This shaft joins a motor's magnet ring to the first pinion of a robot's hip or knee drive. Peak torque is 14 N m, top speed about 3,400 rpm.

Datum: the rear face of the front bearing; rearward is positive.
- Ball bearings 15 × 24 × 5, inner rings 17.9 mm outside: one from −5 to 0, one from 30.5 to 35.5.
- Magnet ring: bore 56, outside 66, from 3.5 to 29.5, 190 g, bonded.
- Housing wall at 0, outside the front bearing.
- Pinion: its shoulder at −6.5; its ground shank, 10.03 across, reaches to 16 and is pressed in. The press must not swell the front bearing's seat.
- A 3 mm sensor rod, which turns at another speed, passes right through.
- Behind the rear bearing a sensor magnet sits on a hub with a 5.46 × 4 spigot, bonded into the shaft. No steel may surround that magnet.

200 needed each year.

The press fit and the sensor decide this shaft. It is turned from 42CrMo4, which keeps the pinion's grip in a wall of 3.7 mm.

The bore is 10.2 under the front bearing and 10.0 only behind it. The shank therefore grips from 0 to 16, and the bearing's seat stays true. Further back the bore narrows to 3.6, which clears the turning rod by 0.3 all round.

The magnet ring sits on a disc with a 4.5 mm land and a collar that sets its place. The bond sees 14,000 / 28 / 704 = 0.7 MPa. Six 14 mm holes lighten the disc, and its front stays 2 mm off the housing wall.

Both bearings rest against shoulders 17.4 across, below the inner rings' 17.9, so they touch nothing but the inner rings. The steel ends flush with the rear bearing. A 5.5 mm socket, 4.5 deep, takes the magnet's hub there.

The part in FreeCAD (millimetres):

```python
"""Large rotor shaft. The rear face of the front bearing lies at z = -40.5, and rearward is -Z."""

import math
import FreeCAD as App
import Part
from FreeCAD import Vector

PLAY = 0.04  # off a pilot or a bonded shaft
K5 = 0.008
RELIEF = 0.5  # free depth beyond the pinion's shank, and beyond the magnet hub's spigot
LEAD = 0.5  # lead-in chamfer
ROTOR_BEARING_W = 5
HUB_SHOULDER, HUB_LAND = 1.5, 4.5  # the disc that carries the rotor's magnet ring
SHAFT_BORE = 3.6
MAGNET_SPIGOT = (5.5, 4)
SHIELD_BOSS = 2.5  # holds the floating bearing

rotor_bore = 56
bearing_bore = 15
sun_shank = (10, 16)  # diameter, and the length that is pressed into the rotor shaft
hub_holes = (36, 14)  # circle and diameter of six holes that lighten the shaft's disc

bearing_w = 8
seal_w = 4
gear_length = 21.5
wall = 6
stack = 26

# Levels along the axis, from the front to the back
bearing_back = -seal_w - bearing_w
cap_back = bearing_back - 1
gear_back = cap_back - gear_length
sun_back = gear_back + 0.5
wall_back = gear_back - wall
stack_front = wall_back - 3.5
stack_back = stack_front - stack
shield_front = stack_back - 3.5
magnet_front = shield_front - ROTOR_BEARING_W
rear_bearing = magnet_front + SHIELD_BOSS


def ring(circle, angles, level):
    """Points on a bolt circle."""
    return [Vector(circle / 2 * math.cos(math.radians(a)),
                   circle / 2 * math.sin(math.radians(a)), level) for a in angles]


def turned(profile):
    """Revolves (diameter, z) corners about Z; a third number chamfers that corner."""
    corners, points = [Vector(c[0] / 2, 0, c[1]) for c in profile], []
    for k, corner in enumerate(corners):
        if profile[k][2:]:
            for n in (corners[k - 1], corners[(k + 1) % len(corners)]):
                points.append(corner + (n - corner).normalize() * profile[k][2])
        else:
            points.append(corner)
    face = Part.Face(Part.makePolygon(points + [points[0]]))
    return face.revolve(Vector(0, 0, 0), Vector(0, 0, 1), 360)


shank = sun_shank[0]
shank_end = wall_back - sun_shank[1]  # the level to which the sun gear's shank reaches into the rotor shaft
journal, shoulder, disc = bearing_bore + K5, bearing_bore + 2.4, rotor_bore - PLAY
socket, floor = MAGNET_SPIGOT[0], rear_bearing + MAGNET_SPIGOT[1] + RELIEF
front, back, rear = stack_front + HUB_SHOULDER, stack_front - HUB_LAND, rear_bearing + ROTOR_BEARING_W

part = turned([(shank + 0.2, sun_back), (journal, sun_back, 0.2), (journal, wall_back), (shoulder, wall_back), (shoulder, front),
               (disc + 3, front), (disc + 3, stack_front), (disc, stack_front), (disc, back, LEAD), (shoulder, back), (shoulder, rear),
               (journal, rear), (journal, rear_bearing, 0.2), (socket, rear_bearing), (socket, floor),
               (SHAFT_BORE, floor), (SHAFT_BORE, shank_end - 1.5), (shank - 0.2, shank_end - 1.5),
               (shank - 0.2, shank_end - RELIEF), (shank, shank_end - RELIEF), (shank, wall_back), (shank + 0.2, wall_back)])
holes = [Part.makeCylinder(hub_holes[1] / 2, front - back, p) for p in ring(hub_holes[0], range(0, 360, 60), back)]

result = part.cut(holes)
Part.show(result)
```
